This bracket joins the ball nut of a vertical lift to the carriage that it raises. The carriage runs on one side of a column plate and the screw on the other.

1. Datum: the carriage's mounting face. The screw's axis is parallel to it, 107 mm away.
2. Two M6 screws come through the carriage, 30 mm apart across the axis.
3. The ball nut has a 28 mm body and a flange with four M5 screws on a 38 mm circle.
4. The bracket passes through a slot in the column, 48 mm wide.
5. A buffer at each end, 15 mm in diameter, strikes it 12 mm beside the axis and 35 mm toward the carriage. The buffers' faces are 420 mm apart, and the travel between them is 400 mm.
6. Peak force is 1,200 N along the screw.

Twenty a year; sheltered from rain.

Travel fixes the thickness: 420 − 400 = 20 mm. The slot fixes the width, and at 44 mm the bracket has 2 mm of air on each side.

That leaves a tall block standing on a small foot. At peak force the bending stress there is 1,200 N × 107 mm / (44 × 20² / 6 mm³) = 44 MPa, easy for 6061-T6. The two M6 screws carry more of the burden: with 10 mm from their line to the foot's edge, each is pulled by about 6.4 kN. They therefore reach 10.5 mm into threads 15 mm deep.

The block is milled, and the 28 mm bore is cut in the same set-up as the foot, so the nut stands parallel to the rails and doesn't bind. A small lead-in helps the nut enter. Both large faces stay flat and plain below the bore, because the buffers land there.

CAD program (CadQuery, mm):

```python
"""Lift nut bracket. z runs down the screw's axis, from the face on which the nut's flange lies; the carriage's mounting face is at y = -107."""

import cadquery as cq

BLOCK_H = 28
SCREW_H = 68
NUT_T = 20
NUT_SEAT = 28
COLUMN_T = 11
COARSE = {3: 0.5, 4: 0.7, 5: 0.8, 6: 1, 8: 1.25, 10: 1.5, 12: 1.75}
LEAD_IN = 0.5

NUT_SCREWS = 38  # bolt circle
# half width, height of the screw's axis above the foot, and of the top above the axis
half, height, top = 22, SCREW_H + COLUMN_T + BLOCK_H, 22
FEET = 2 * half - 14


def tap(body, d, depth):
    """Blind threads in the foot, drilled three pitches deeper."""
    foot = body.faces("<Y").workplane(origin=(0, 0, NUT_T / 2))
    return (
        foot.rarray(FEET, 1, 2, 1).hole(d, depth)
        .rarray(FEET, 1, 2, 1).hole(round(d - COARSE[d], 1), depth + 3 * COARSE[d])
    )


plate = (
    cq.Workplane("XY")
    .box(2 * half, height + top, NUT_T, centered=(True, False, False))
    .translate((0, -height, 0))
    .edges("|Z and >Y")
    .chamfer(4)
)
plate = tap(plate, 6, 15)

# A bore with a lead-in at its mouth, and the nut's screws around it
plate = (
    plate.faces("<Z")
    .workplane(origin=(0, 0, 0))
    .cskHole(NUT_SEAT, NUT_SEAT + 2 * LEAD_IN, 90)
    .polarArray(NUT_SCREWS / 2, 45, 360, 4)
    .hole(5)
)

result = plate
```
